- Sits between two sliding gripper jaws and makes them move equally in opposite directions, 80 mm each at 190 mm/s.
- Racks: hardened steel, module 1, 20°, on opposite sides, pitch lines 10 mm from the pin's axis. The jaws are one and the same piece turned half round, so both racks need a tooth at the same moment.
- Pin: hardened, ground, 6 mm, fixed.
- Above the lower shim, z 0, there is 8.2 mm up to the upper shim. The racks' teeth span z −0.1 to 8.1.
- It is put in from above through a 22.3 mm opening.
- Worst load: one jaw blocked, 341 N at each rack, so 682 N on the pin.
- The gripping position should repeat within 0.03 mm.
- Greased; 1,000 a year.

Pitch lines 10 mm from the axis and module 1 give 20 teeth. The number is even, so teeth stand opposite each other, as two identical jaws need.

- The tip circle is 22 across and passes the opening with 0.15 all round.
- At 8 wide it has 0.2 end float between the shims. The tooth root sees 341 / (8 × 1 × 0.32) = 133 MPa, modest for case-hardened 16MnCr5.
- The blank is turned, hobbed and hardened, and bore and faces are then ground. The 6.01 bore runs directly on the pin at 682 / (6 × 8) = 14 MPa.
- Teeth are thinned by 0.02 so that they never bind. With 0.01 of play on the pin, that uses up the whole 0.03, so it can hold only for workpieces that always push from the same side.

The model, in CadQuery:

```python
"""Pinion."""

from math import acos, cos, degrees, pi, radians, sin, tan
import cadquery as cq

EDGE = 0.3  # edge break and lead-in
MODULE, TEETH, PRESSURE_ANGLE, BACKLASH, PINION_W = 1, 20, 20, 0.02, 8  # pinions are graded by tooth thickness to suit their racks
PITCH_R, TOOTH_PITCH = MODULE * TEETH / 2, pi * MODULE
AXLE_D = 6
AXLE_PLAY = 0.01


def polar(r, angle):
    return r * cos(radians(angle)), r * sin(radians(angle))


alpha = radians(PRESSURE_ANGLE)
base, root, tip = PITCH_R * cos(alpha), PITCH_R - 1.25 * MODULE, PITCH_R + MODULE


def half_tooth(r):
    """Half the angle that an involute tooth takes at radius r."""
    roll = acos(min(1, base / r))
    return degrees((TOOTH_PITCH / 2 - BACKLASH) / (2 * PITCH_R) + tan(alpha) - alpha - tan(roll) + roll)


radii = [base + (tip - base) * (k / 5) ** 2 for k in range(6)]
step = 360 / TEETH

profile = cq.Workplane("XY").moveTo(*polar(root, -half_tooth(base)))
for k in range(TEETH):
    a = k * step
    profile = (
        profile.lineTo(*polar(base, a - half_tooth(base)))
        .spline([polar(r, a - half_tooth(r)) for r in radii[1:]], includeCurrent=True)
        .threePointArc(polar(tip, a), polar(tip, a + half_tooth(tip)))
        .spline([polar(r, a + half_tooth(r)) for r in radii[-2::-1]], includeCurrent=True)
        .lineTo(*polar(root, a + half_tooth(base)))
        .threePointArc(polar(root, a + step / 2), polar(root, a + step - half_tooth(base)))
    )

pinion = (
    profile.close()
    .extrude(PINION_W)
    .faces(">Z")
    .workplane(origin=(0, 0, PINION_W))
    .hole(AXLE_D + AXLE_PLAY)
    .edges(cq.selectors.RadiusNthSelector(0))
    .chamfer(EDGE)
)

result = pinion
```
